This left half of a robot car's panning head grips a servo and carries a sonar board, and both turn with it indoors. Measured from the pan axis, with heights from the fixed base's underside, the servo case is 11.8 mm wide, 22.2 to 23 long, centred 5.2 behind the axis and 12.5 to 34.3 high, with lugs 32.2 long at heights 16.6 to 19; the 45 x 20 mm sonar board has its back 12 ahead and its centre 24.8 high, chips behind it from 17.7 mm off the centre plane, and a 2.5 mm tie on this side; the right half meets this one at the centre plane, with 1.8 mm pilot holes 21.6 high, 9 ahead and 20.5 behind. A later tilt stage will hang on a 4 mm pivot 16 ahead and 39.9 high, a blocked head brings 0.18 N·m, and 20,000 are needed yearly.

Splitting the head at the centre plane lets this half be moulded in ABS with one straight pull sideways and no slides.

Servo cases vary by 0.8 mm in length, so the case pocket takes the longest and the lugs do the locating, with 0.15 mm of play at the pocket's floor. The pocket is as deep as half the case is wide, while the seam face stands 0.2 mm back. The two screws therefore pull the halves onto the servo before they meet. The wall beside the case is 2.6 mm. The screws pass through 2.3 mm holes and thread into the right half.

A shelf about 3 mm thick leads out to a 2.3 mm cheek, stiffened by two gussets below. The cheek's outer face lies 16.8 mm from the centre plane and so clears the sonar's chips by 0.9. A window in the cheek gives the tie a post to pull on. Above the board, an ear carries the 4 mm pivot pin.

CAD program (FreeCAD, mm):

```python
"""Left bracket."""

import math
import FreeCAD as App
import Part
from FreeCAD import Vector

DRAFT, PIN_DRAFT = 1, 0.6
SLOPE = math.tan(math.radians(DRAFT))
PIN_SLOPE = math.tan(math.radians(PIN_DRAFT))
SHUT_DRAFT = 3  # of the edges at which a mould's halves shut on each other
SHUT_SLOPE = math.tan(math.radians(SHUT_DRAFT))
LEAD_IN = 0.4
SERVO_L = 22.2
SERVO_W = 11.8
SERVO_FRONT = -5.9
SERVO_Z = 12.5
SERVO_TOP = 34.3
SERVO_Y = SERVO_FRONT + SERVO_L / 2
LUG_L = 32.2
LUG_Z = 16.6
LUG_T = 2.4
CLAMP_X, CLAMP_FRONT, CLAMP_BACK, CLAMP_Z = 8.5, -12, 23.5, 14.9
CLAMP_PLAY, CLAMP_SLIT = 0.15, 0.4  # round the servo, and between the halves when they grip its sides
SERVO_LONGEST = 23  # SG90 cases are sold from 22.2 to 23 long
SHELF_Z, SHELF_TOP, CHEEK_X, CHEEK_T = 22.4, 25.3, 14.5, 2.3
CLAMP_SCREWS = [(CLAMP_FRONT + 3, 21.6), (CLAMP_BACK - 3, 21.6)]
SHELF_FACE = [(CHEEK_X, SHELF_TOP + 0.3), (0, SHELF_TOP + 0.3 - CHEEK_X * SHUT_SLOPE)]  # it falls from the cheek to the seam
GUSSET_Y = (-1, 12.5)
EAR, EAR_R, CHEEK_KNEE = (-16, 39.9), 4.8, (0.5, 43.1)
WINDOW = [(-5.6, 26.6), (12, 26.6), (0.2, 35.6), (-5.6, 35.6)]
EAR_PIN_D = 4
EAR_PIN_L = 2.2
EAR_HOLE_D = 7.2


def about(size, middle=0):
    return middle - size / 2, middle + size / 2


def outline(x, points, bulge=None):
    """A wire at x from corners (y, z) or (y, z, radius); with a bulge, its closing side is an arc through that point."""
    corners = [Vector(x, p[0], p[1]) for p in points]
    count = len(corners)
    bends = []
    for i, p in enumerate(points):
        at = corners[i]
        if len(p) == 2:
            bends.append((at, None, at))
            continue
        r = p[2]
        before = (corners[i - 1] - at).normalize()
        after = (corners[(i + 1) % count] - at).normalize()
        half_angle = before.getAngle(after) / 2
        reach = r / math.tan(half_angle)
        middle = at + (before + after).normalize() * (r / math.sin(half_angle) - r)
        bends.append((at + before * reach, middle, at + after * reach))
    edges = []
    for i, (start, middle, end) in enumerate(bends):
        if middle is not None:
            edges.append(Part.Arc(start, middle, end).toShape())
        following = bends[(i + 1) % count][0]
        if bulge and i == count - 1:
            edges.append(Part.Arc(end, Vector(x, *bulge), following).toShape())
        else:
            edges.append(Part.LineSegment(end, following).toShape())
    return Part.Wire(edges)


def prism_along_y(points, y0, y1):
    """A prism from corners (x, z), between y0 and y1."""
    corners = [Vector(x, y0, z) for x, z in points]
    return Part.Face(Part.makePolygon(corners + corners[:1])).extrude(Vector(0, y1 - y0, 0))


def drafted_bar(x0, x1, y, z, corner=0, taper=DRAFT):
    """A bar along x whose sides close in with the draft toward x1; y and z hold at x0."""
    ends = []
    for x in (x0, x1):
        inset = (x - x0) * math.tan(math.radians(taper))
        front, back = y[0] + inset, y[1] - inset
        bottom, top = z[0] + inset, z[1] - inset
        radius = (corner - inset,) if corner else ()
        ends.append(outline(x, [(*p, *radius) for p in ((front, bottom), (back, bottom), (back, top), (front, top))]))
    return Part.makeLoft(ends, True, True)


def drafted_pin(x, length, at, radius, slope):
    """A round pin along x from (y, z); its radius shrinks with the slope."""
    return Part.makeCone(radius, radius - length * slope, length, Vector(x, *at), Vector(1, 0, 0))


def servo_pockets():
    """The room for the longest case, with a lead-in at the seam, and for the lugs, which place the servo; in the +x half."""
    room, case_room = (2 * (CLAMP_PLAY + SERVO_W / 2 * slope) for slope in (SLOPE, SHUT_SLOPE))
    front, back = about(SERVO_LONGEST + case_room, SERVO_Y)
    wide, deep = LEAD_IN + CLAMP_SLIT / 2, 2 * LEAD_IN + CLAMP_SLIT / 2
    return [
        drafted_bar(0, SERVO_W / 2, (front, back), (SERVO_Z, SERVO_TOP), taper=SHUT_DRAFT),
        drafted_bar(0, deep, (front - wide, back + wide), (SERVO_Z - wide, SERVO_TOP + wide), taper=45),
        drafted_bar(0, SERVO_W / 2, about(LUG_L + room, SERVO_Y), about(LUG_T + room, LUG_Z + LUG_T / 2)),
    ]


def cheek():
    """The upright plate with its window and its round ear."""
    lean = CHEEK_X * SLOPE
    front, back = CLAMP_FRONT + lean, CLAMP_BACK - lean
    ear_y, ear_z = EAR
    # the side from the ear's foot to its tip leaves the ear's circle just below the tip
    dy, dz = 0.45, 2 * EAR_R - 0.02
    t = 2 * EAR_R * dz / (dy**2 + dz**2)
    foot_z = ear_z - EAR_R
    points = [
        (ear_y, foot_z),
        (front + 0.05, foot_z, 1),
        (front + 0.05, SHELF_TOP),
        (back - 0.05, SHELF_TOP),
        (back - 0.05, SHELF_TOP + 0.7),
        (*CHEEK_KNEE, 4),
        (ear_y + dy, foot_z + dz),
        (ear_y + t * dy, foot_z + t * dz),
    ]
    thickness = Vector(CHEEK_T, 0, 0)
    plate = Part.Face(outline(CHEEK_X, points, bulge=(ear_y - EAR_R, ear_z))).extrude(thickness)
    window = Part.Face(outline(CHEEK_X, [(*p, 1) for p in WINDOW])).extrude(thickness)
    return plate.cut(window)


def bracket_half():
    """What both halves share, on the +x side: clamp round the servo's lugs, shelf, gussets and cheek."""
    outer = CHEEK_X + CHEEK_T
    upper = drafted_bar(0, outer, (CLAMP_FRONT, CLAMP_BACK), (CLAMP_Z, SHELF_TOP + 5), 1.8)
    section = [(0, 0), (CLAMP_X, 0), (CLAMP_X, SHELF_Z), (CHEEK_X + 0.5, SHELF_Z + 0.2), (outer, SHELF_TOP - 0.8), (outer, SHELF_TOP + 0.3), *SHELF_FACE]
    upper = upper.common(prism_along_y(section, -40, 40))
    gusset = [(CLAMP_X - 0.5, SHELF_Z - 3.3), (CLAMP_X + 3, SHELF_Z + 0.4), (CLAMP_X - 0.5, SHELF_Z + 0.4)]
    gussets = [prism_along_y(gusset, y - 0.6, y + 0.6) for y in GUSSET_Y]
    half = upper.multiFuse([cheek()] + gussets).removeSplitter()
    for pocket in servo_pockets():
        half = half.cut(pocket)
    return half.cut(Part.makeBox(1 + CLAMP_SLIT / 2, 100, 100, Vector(-1, -50, 0)))


outer = CHEEK_X + CHEEK_T
half = bracket_half()
for d, length in ((EAR_HOLE_D, 0.6), (EAR_PIN_D, EAR_PIN_L)):  # pivot for a tilt stage
    half = half.fuse(drafted_pin(outer, length, EAR, d / 2, SLOPE))
for screw in CLAMP_SCREWS:
    half = half.cut(drafted_pin(0, CLAMP_X, screw, 1.15, -PIN_SLOPE))
    half = half.cut(drafted_pin(CLAMP_X, outer - CLAMP_X, screw, 2.25, -SLOPE))

result = half.removeSplitter()
Part.show(result)
```
